On our folding propeller, each blade's pivot screw is held at the bottom by the hub. Left like that, the blade's pull would bend the screw over. This part ties the two upper ends together.

From the rotor's axis, the pivots are at x = ±25. They have 4 mm shoulders, and heads 7 mm across that close down on this part. The shoulders leave 2 mm of height for it. It lies on two ribs of the hub, 18 mm wide, whose outer faces are at x = ±17.8 and which are 3 mm thick. The blade roots underneath are 14 mm wide with round ends.

Below it, at x = ±6, two M3 cap screws with 5.5 mm heads hold the hub to the motor. A key must reach them with this part in place.

Each upper end takes 360 N outward at full speed. Quantity: 800 a year.

The two pulls are equal and opposite, so this is a flat link in tension. I cut it by laser from 2 mm 6061-T6, the height that the shoulders leave.

The pivot holes can't stay as the laser leaves them. They are drilled and reamed to 4.04 mm at the hub's pitch, so that both blades sit equally far out. Bearing pressure is 360 / (4 × 2) = 45 MPa.

The outline is 18 mm wide over the ribs and narrows to round ends of 7 mm radius, as wide as the blade roots. That leaves 5 mm of metal outside each hole.

A slot of 19 x 7 mm in the middle lets the key through, and even the screws' heads. The narrowest metal is 10.4 mm, beside a pivot hole: 360 / 20.8 mm² = 17 MPa.

CAD program (build123d, mm):

```python
"""Hub cap."""

from build123d import *

HINGE_R = 25
HUB_W = 18
HUB_END_R = 7
RIB_X = 17.8
CAP_T, CAP_SLOT = 2, (19, 7)
PIVOT_D = 4
PIVOT_BORE = PIVOT_D + 0.04  # hub and cap both bear on the shoulder: a blade pulls 610 N at full speed
Z = Vector(0, 0, 1)
STANDING = (Align.CENTER, Align.CENTER, Align.MIN)


def facing(at, way):
    """The place at a point whose z points the given way."""
    return Location(Plane(Vector(at), z_dir=Vector(way)))


def boss(at, way, d, length, mode=Mode.ADD):
    """A round boss at one point, or at each of a list of points."""
    with Locations(*[facing(p, way) for p in (at if isinstance(at, list) else [at])]):
        Cylinder(d / 2, length, align=STANDING, mode=mode)


def hole(at, way, d, depth):
    boss(at, way, d, depth, Mode.SUBTRACT)


def hub_outline():
    with BuildSketch() as outline:
        with Locations((-HINGE_R, 0), (HINGE_R, 0)):
            Circle(HUB_END_R)
        Polygon(*[(s * x, s * y) for s in (-1, 1) for x, y in ((RIB_X, -HUB_W / 2), (HINGE_R + 2, -6.7), (HINGE_R + 2, 6.7), (RIB_X, HUB_W / 2))], align=None)
    return outline.sketch


def cap_blank():
    with BuildSketch() as blank:
        add(hub_outline())
        SlotOverall(*CAP_SLOT, mode=Mode.SUBTRACT)  # lets a key reach the hub's screws
    return blank.sketch


with BuildPart() as cap:
    extrude(cap_blank(), CAP_T, dir=Z)
    hole([(side * HINGE_R, 0, 0) for side in (-1, 1)], Z, PIVOT_BORE, CAP_T)

result = cap.part
```
